One screw spindle works both fingers of a robot gripper, through this part. It moves along the spindle and drives two cranks by their round knobs. Datum: spindle axis, and the knobs' centres at mid travel.

Knobs: aluminium, 6 mm in diameter and 10 mm wide, one each side. As the cranks swing, their centres lie 6.5 to 7.6 mm from the axis. Play in height shows up at the fingertips.

Spindle: 6 mm. Its bought nut is 8 mm long with an M10 × 1 outside thread, and sits above the knobs. Up to 0.9 N m tries to turn this part; only the frame's aluminium walls, 25.2 mm apart, 24 mm deep and slotted 10.4 mm wide for the cranks, can prevent it.

Travel: 4.5 mm down to close, 5.6 mm up to open. Screw heads stand 10.4 mm below the datum, the frame's roof 24 mm above.

Thrust: 2000 N at most when closing, 800 N when opening. Dry, 4,000 a year.

It rubs on aluminium in two places, on the frame's walls and on the knobs. Phosphor bronze does both without liners, so one milled piece is enough.

Each knob runs in a slot that is open outward and 6.03 mm high, which leaves 0.03 mm of play. The slot's floor lies 2.8 mm from the axis, clear of the knob's innermost 3.5 mm.

The upper part is 25 mm wide and 14 mm deep. It slides between the walls with 0.1 mm a side, and its corners, which reach past the cranks' slot, take the turning load: 0.9 / 0.014 = 64 N. The nut's thread is cut 8 mm deep from the top, with a 6.5 mm hole for the spindle below.

When closing, the nut pushes the thick upper flanks straight onto the knobs. The lips under the slots only open the fingers, so 2.6 mm is enough: 400 N × 4.8 mm / 11.9 mm³ = 160 MPa. They end 5.6 mm below the datum, which at the bottom of the travel leaves 0.3 mm over the screw heads.

The part in FreeCAD (millimetres):

```python
"""Yoke."""

import FreeCAD as App
import Part
from FreeCAD import Vector

PITCH = {2: 0.4, 2.5: 0.45, 3: 0.5, 4: 0.7, 5: 0.8, 6: 1, 8: 0.5, 10: 1, 16: 1.5}  # from M8 on, the fine threads of panel sockets and the spindle nut
KNOB = 6
KNOB_PLAY = 0.03
YOKE, YOKE_WIDE, YOKE_JAWS, YOKE_FOOT, YOKE_TOP, NUT_LENGTH = 14, 25, 19, -5.6, 14, 8  # heights from the knobs
SPINDLE = 6
NUT = 10


def drill(d, depth):
    """A hole's cylinder, down from the top of the yoke."""
    return Part.makeCylinder(d / 2, depth, Vector(0, 0, YOKE_TOP - depth))


def both_sides(points):
    """An outline from its +y half."""
    return points + [(-y, z) for y, z in points[::-1]]


YOKE_SLOT, YOKE_FLOOR = KNOB + KNOB_PLAY, SPINDLE / 2 - 0.2
YOKE_OUTLINE = both_sides([
    (YOKE_JAWS / 2 - 0.5, YOKE_FOOT), (YOKE_JAWS / 2, YOKE_FOOT + 0.5),
    (YOKE_JAWS / 2, -YOKE_SLOT / 2 - 0.8), (YOKE_JAWS / 2 - 0.8, -YOKE_SLOT / 2),
    (YOKE_FLOOR, -YOKE_SLOT / 2), (YOKE_FLOOR, YOKE_SLOT / 2),
    (YOKE_JAWS / 2 - 0.8, YOKE_SLOT / 2), (YOKE_WIDE / 2, YOKE_TOP - NUT_LENGTH + 1),
    (YOKE_WIDE / 2, YOKE_TOP - 0.5), (YOKE_WIDE / 2 - 0.5, YOKE_TOP),
])

# carries the spindle's nut and moves both cranks
points = [Vector(-YOKE / 2, y, z) for y, z in YOKE_OUTLINE]
yoke = Part.Face(Part.makePolygon(points + points[:1])).extrude(Vector(YOKE, 0, 0))

# the inner corners of the slots
corners = [e for e in yoke.Edges
           if abs(e.CenterOfMass.x) < 0.001
           and abs(abs(e.CenterOfMass.y) - YOKE_FLOOR) < 0.001
           and abs(abs(e.CenterOfMass.z) - YOKE_SLOT / 2) < 0.001]
yoke = yoke.makeFillet(2.2, corners)

# the spindle's hole, the nut's thread and its core
yoke = yoke.cut(drill(SPINDLE + 0.5, YOKE_TOP - YOKE_FOOT))
yoke = yoke.cut(drill(NUT, NUT_LENGTH))
yoke = yoke.cut(drill(NUT - PITCH[NUT], NUT_LENGTH + 2 * PITCH[NUT]))

result = yoke.removeSplitter()
Part.show(result)
```
